- Passes a robot joint's torque from its gear to the next link.
- Datum: axis and link face, z toward the gear.
- Gear: 85 mm spigot, face at z = 12; 16 M4 threads on a 77 mm circle, first at 11.25°, starting at z = 22. Screws are M4 × 30.
- Motor shaft bearing: outer ring 37 mm, z = 5 to 12, free to slide on a wave spring, 1.8 mm high when free and squeezed to 1 mm.
- A wire tube with a 17.02 mm end is pressed in along the axis.
- Link: a 95 mm lip, 2 mm thick, its back sloping 30°, for a shared clamp. It has 1.4 mm vee notches every 22.5°, except at 0° and 157.5°, where recesses 3.5 mm wide and 4.5 mm deep lie at radius 42 mm.
- The clamp must not close in a wrong position.
- The gear is greased through this part.
- 172 N m of twist or tilt.
- 12,000 a year.

Thin lips, a short press fit and a sliding bearing seat meet in one small disc, so it is C45 steel: turned, milled, ground in its bore and nickel plated.

The front has a lip matching the link's and 14 teeth, 1.2 mm high. At 172 N m each tooth carries 172 / 0.045 / 14 = 270 N. In the missing teeth's places are holes for two 3 mm pins, pressed in to stand 4 mm proud. Away from their recesses these pins hold the lips too far apart for the clamp.

Behind, a 2.5 mm skirt centres on the gear. The 16 screw heads are sunk 4.5 mm; at 4 kN each and a friction of 0.15 they hold 16 × 4 × 0.15 × 38.5 = 370 N m. The bearing seat has 0.02 mm of play and ends at z = 4, which leaves room for the spring. An M3 hole at radius 26 mm takes the grease.

The part in CadQuery (millimetres):

```python
"""Large output flange."""

from math import cos, radians, sin, tan
import cadquery as cq

flange_t, grease_r, head_z = 12, 26, 4.5
spline_r = 42.5
m = 4
spline_bolt_r, spline_bolts = 38.5, 16
bearing = ("6805", 25, 37, 7)
tube_bearing = ("6803", 17, 26, 5)
GREASE_THREAD = 6.5
FIT = 0.02
DOWEL_GRIP = 0.01
PRELOAD_GAP = 1
LIP_R = 47.5
LIP_T = 2
NECK_R = 45
NECK_BORE_R = 42.5
FLANK = 30
TEETH = 16
TOOTH_H = 1.2
TOOTH_R = 43
NOTCH = 1.4
CLOCK_PIN = 3
CLOCK_LENGTH = 10
CLOCK_PROUD = 4
CLOCK_R = 42
CLOCK_ANGLES = (0, 180 - 360 / TEETH)
TOOTH_ANGLES = [360 * k / TEETH for k in range(TEETH) if 360 * k / TEETH not in CLOCK_ANGLES]
CORE = {2: 1.6, 2.5: 2.05, 3: 2.5, 4: 3.3, 6: 5, 8: 6.8, 10: 8.5}
CLEAR = {2: 2.4, 3: 3.4, 4: 4.5, 6: 6.6, 8: 9, 10: 11, 12: 13.5}
COUNTERBORE = {2: 4.4, 3: 6, 4: 7.5, 6: 11}


def slope(angle):
    return tan(radians(angle))


def polar(r, angle):
    return r * cos(radians(angle)), r * sin(radians(angle))


def flank(r):
    """How far a lip's flank lies behind its face."""
    return LIP_T + (LIP_R - r) * slope(FLANK)


CLOCK_PINS = [polar(CLOCK_R, a) for a in CLOCK_ANGLES]


def tooth_ring():
    """The radial vees of a toothed face at z = 0, pointing to -z."""
    half = NOTCH / slope(FLANK)
    vee = (
        cq.Workplane("YZ", origin=(NECK_BORE_R - 1, 0, 0))
        .polyline([(-half, 0), (0, -NOTCH), (half, 0)])
        .close()
        .extrude(LIP_R - NECK_BORE_R + 2)
    )
    vees = cq.Workplane("XY")
    for angle in TOOTH_ANGLES:
        vees = vees.add(vee.rotate((0, 0, 0), (0, 0, 1), angle))
    return vees.combine()


def teeth():
    ring = cq.Workplane("XY").circle(LIP_R).circle(TOOTH_R).extrude(-TOOTH_H)
    return ring.intersect(tooth_ring())


flange_floor = flange_t - bearing[3] - PRELOAD_GAP
bore, seat, skirt = tube_bearing[1] / 2, (bearing[2] + FIT) / 2, flange_t + 2.5

output_flange_profile = [
    (bore, 0),
    (LIP_R, 0),
    (LIP_R, LIP_T),
    (NECK_R, flank(NECK_R)),
    (NECK_R, skirt - 0.3),
    (NECK_R - 0.3, skirt),
    (spline_r + 0.4, skirt),
    (spline_r, skirt - 0.4),
    (spline_r, flange_t),
    (seat + 0.4, flange_t),
    (seat, flange_t - 0.4),
    (seat, flange_floor),
    (bore + 0.3, flange_floor),
    (bore, flange_floor - 0.3),
]

part = (
    cq.Workplane("XZ")
    .polyline(output_flange_profile)
    .close()
    .revolve(360, (0, 0, 0), (0, 1, 0))
)

# The side of a clamped connection that carries the teeth and the clocking pins.
pin_holes = (
    cq.Workplane("XY")
    .pushPoints(CLOCK_PINS)
    .circle((CLOCK_PIN - DOWEL_GRIP) / 2)
    .extrude(CLOCK_LENGTH - CLOCK_PROUD + 0.5)
)
part = part.union(teeth()).cut(pin_holes)

front = cq.Workplane(cq.Plane(origin=(0, 0, 0), xDir=(1, 0, 0), normal=(0, 0, -1)))
part = (
    part.copyWorkplane(front)
    .polarArray(spline_bolt_r, 180 / spline_bolts, 360, spline_bolts)
    .cboreHole(CLEAR[m], COUNTERBORE[m], head_z)
    .copyWorkplane(front)
    .pushPoints([(grease_r, 0)])
    .cboreHole(CORE[3], 3, GREASE_THREAD)
)

result = part
```
